- Closes the rear of a 130 V plug's contact carrier, backs up its pins and separates their terminals.
- Datum: carrier's rear face, z = 0, rearwards positive; angles seen from the front.
- Carrier: central post, 5.8 mm across and 1.5 high, for a 2.9 × 9.5 tapping screw.
- Barrels: 8.8 mm, on a 17.5 circle. Earth at 210° ends at z = 13.5; live at 330° and 90° end at z = 7. Each may push back with 100 N.
- Terminal screws: z = 3.5 on all, also z = 10 on earth. Heads are 6 mm, facing clockwise along the circle; tops 10.2 mm from the barrel's axis when open. They must stay captive yet take a 4 mm blade.
- Cores of 1 to 4 mm² enter from behind.
- Room: radius 18.
- Glow wire 850 °C; 200,000 yearly.

Three hoods on one plate do all the jobs with a single screw. Flame-retardant PA6 insulates and withstands heat. The hoods open only forwards, apart from holes and slots along the draw, so the part is injection moulded with a straight pull.

- **Backing:** hood ends 2 mm thick stand 0.1 mm behind the barrels. A 100 N push puts about 3 MPa on the face round the 5 mm core hole.
- **Core entry:** each hole widens to 6.4 mm outside, to guide loose strands.
- **Captive screws:** the heads run in 6.6 mm channels, which also turn the pins true. Two lips, 10.5 mm from the barrel's axis, leave a 4.7 mm gap. The blade passes; the head does not.
- **Fixing:** the 3.5 mm centre has a recess that fits over the post and locates the cover.

Hood walls are 1.2 mm. With their outer corners rounded, the hoods stay about 0.9 mm inside the given radius.

The part in CadQuery (millimetres):

```python
"""Terminal cover.

z = 0 is the carrier's rear face, as in the brief, but z points forwards here: the cover lies at negative z.
"""

import math

import cadquery as cq

DRAFT = 0.6
PIN_CIRCLE_R, EARTH_ANGLE = 17.5 / 2, 210
FLANGE_T = 2.5
FLOOR_Z = FLANGE_T
HUB_R = 4
POST_R = 2.9
POST_H = 1.5
SPIGOT_R = 20.1
SPIGOT_L = 12
PLAY = 0.1
CORE_BORE_D = 3.6
BARREL_END = 3.5
LIVE_SCREWS, EARTH_SCREWS = [-18], [-18, -24.5]
TERMINAL_SCREWS = EARTH_SCREWS, LIVE_SCREWS, LIVE_SCREWS
SCREW_L = 6
HEAD_H = 2.4
SCREW_BACK = 0.2
HOOD_R, HOOD_WALL, HOOD_END_T, CHANNEL_W, DRIVER_W, LIP_T, CORE_ENTRY_D = 4.65, 1.2, 2, 6.6, 4.7, 1.5, 5
WEB_T = 3.5
COVER_SCREW_D = 2.9
LIP_X = CORE_BORE_D / 2 + SCREW_L + HEAD_H + SCREW_BACK + PLAY
HOOD_DEPTHS = [BARREL_END - screws[-1] - FLOOR_Z - SPIGOT_L + PLAY for screws in TERMINAL_SCREWS]
TERMINALS = [
    cq.Location((0, 0, 0), (0, 0, 1), EARTH_ANGLE + turn) * cq.Location((PIN_CIRCLE_R, 0, 0), (0, 0, 1), -90)
    for turn in (0, 120, 240)
]


def hood_outline(inset):
    """Outside of a hood, drawn in by inset."""
    r = HOOD_R + HOOD_WALL - inset
    x = LIP_X + LIP_T - inset
    y = CHANNEL_W / 2 + HOOD_WALL - inset
    corner = 1.8 - inset
    start_x = math.sqrt(r**2 - y**2)
    return (
        cq.Workplane("XY")
        .moveTo(start_x, -y)
        .lineTo(x - corner, -y)
        .tangentArcPoint((corner, corner))
        .lineTo(x, y - corner)
        .tangentArcPoint((-corner, corner))
        .lineTo(start_x, y)
        .threePointArc((-r, 0), (start_x, -y))
        .close()
    )


def hood_room(inset):
    """Room for a barrel, its screws' heads and, between two lips, the screwdriver."""
    r = HOOD_R - inset
    lip_x, end_x = LIP_X - inset, SPIGOT_R - inset
    channel_y, driver_y = CHANNEL_W / 2 - inset, DRIVER_W / 2 - inset
    start_x = math.sqrt(r**2 - channel_y**2)
    return (
        cq.Workplane("XY")
        .moveTo(start_x, -channel_y)
        .lineTo(lip_x, -channel_y)
        .lineTo(lip_x, -driver_y)
        .lineTo(end_x, -driver_y)
        .lineTo(end_x, driver_y)
        .lineTo(lip_x, driver_y)
        .lineTo(lip_x, channel_y)
        .lineTo(start_x, channel_y)
        .threePointArc((-r, 0), (start_x, -channel_y))
        .close()
    )


def drafted(outline, depth, place):
    """Solid from an outline down to depth, narrowing by the draft."""
    top = outline(0).val()
    bottom = outline(depth * math.tan(math.radians(DRAFT))).val().translate(cq.Vector(0, 0, -depth))
    return cq.Workplane(obj=cq.Solid.makeLoft([top, bottom]).moved(place))


cover = cq.Workplane("YX").circle(PIN_CIRCLE_R).extrude(HOOD_END_T, taper=DRAFT)
cover = cover.union(cq.Workplane("YX").circle(HUB_R + 0.5).extrude(WEB_T, taper=DRAFT))

for place, depth in zip(TERMINALS, HOOD_DEPTHS):
    cover = cover.union(drafted(hood_outline, depth + HOOD_END_T, place))
    cover = cover.cut(drafted(hood_room, depth, place))
    x, y, _ = place.toTuple()[0]
    cover = cover.copyWorkplane(cq.Workplane("YX", origin=(x, y, -depth - HOOD_END_T))).cskHole(
        CORE_ENTRY_D, CORE_ENTRY_D + 2 * 0.7, 82, depth=HOOD_END_T + 1
    )

cover = cover.copyWorkplane(cq.Workplane("XY")).cboreHole(
    COVER_SCREW_D + 2 * 0.15, 2 * (POST_R + PLAY), POST_H, depth=WEB_T
)

result = cover
```
